Four raking legs hold up the tower head of a placing boom, two on each side, leaning together in pairs. This part is the upper length of one leg. Take the supporting beam's top as height zero and the tower's centre as x = 0. The leg's axis runs from x = 210 mm at height zero to x = 63 mm at height 1,410 mm, where a level cap plate closes it. The lowest 100 mm along the axis is a separate foot, 100 mm wide and 120 mm deep outside, with a square upper end; the outsides must run on flush. The foot has a 5 mm wall, corners rounded to 10 mm outside, and a hole that drains both lengths. From height 1,260 mm up, flat plates lie against both 120 mm faces, 100 mm apart. The leg takes 70 kN of compression with 2.4 kN m of fore-and-aft bending at its foot. It stands in the rain. Yearly need: 240.

The foot below and the side plates above fix the outside at 100 × 120 mm, so the wall is the main choice. A box of 2.5 mm wall with the foot's 10 mm corners has about 1,040 mm² and a section modulus of 37 cm³. Compression gives 67 MPa and bending 65 MPa, 132 MPa together, in S355. The 120 mm side lies fore and aft, where the bending is.

The full axis is √(147² + 1,410²) = 1,418 mm. Less the foot, the piece is 1,318 mm long.

The lower end is sawn square to meet the foot in a butt weld that is ground flush. Stock box section would miss at the corners: with a 2.5 mm wall it is rounded to 5 mm and the foot to 10 mm, so the leg's corners would stand 2 mm proud, and grinding them down would leave 0.4 mm of their 2.5 mm wall. The leg is therefore folded from sheet, with corners of 10 mm outside and 7.5 mm inside. It runs on flush from the foot all round, and keeps its full wall. The upper end is sawn at 6°, the leg's lean, so that it lies level under the cap. At the top the two legs of a pair then stand about 5 mm apart.

Two channels, 120 mm across the back with 50 mm legs, are folded from 2.5 mm sheet round a punch of 7.5 mm radius. They are butt-welded along the middle of both 100 mm faces, clear of the side plates, over the whole length to keep the rain out. Two saw cuts then finish the piece. It has no holes, and turned round it serves either side of the tower.

CAD program (CadQuery, mm):

```python
"""Tower leg, drawn upright along its own axis: z = 0 is its square lower end, and Y points toward the tower's centre."""

import math
import cadquery as cq

DECK = 7530  # underside of the supporting beam, above the site's floor
BEAM_H = 250
BEAM_TOP = DECK + BEAM_H
SIDE_W = 100
LEG_FOOT, LEG_HEAD, LEG_TOP = 210, 63, 9190
# The leg is folded to the foot's outside corners, so that the seam can be ground flush all round
h, wall, corner = 120, 2.5, 10
TOWER_FOOT = 100  # length of the foot, below the leg

run, rise = LEG_FOOT - LEG_HEAD, LEG_TOP - BEAM_TOP
length = math.hypot(run, rise) - TOWER_FOOT
slope = run / rise  # of the sawn upper end, which is level in the tower

spare = 2 * max(SIDE_W, h)

leg = (
    cq.Workplane("XY")
    .rect(SIDE_W, h)
    .extrude(length + spare)
    .edges("|Z")
    .fillet(corner)
    .faces("<Z or >Z")
    .shell(-wall)
)

# The upper end is sawn to a bevel, higher toward the tower's centre
offcut = (
    cq.Workplane("YZ")
    .polyline(
        [
            (-h, length - h * slope),
            (h, length + h * slope),
            (h, length + 2 * spare),
            (-h, length + 2 * spare),
        ]
    )
    .close()
    .extrude(SIDE_W, both=True)
)

result = leg.cut(offcut)
```
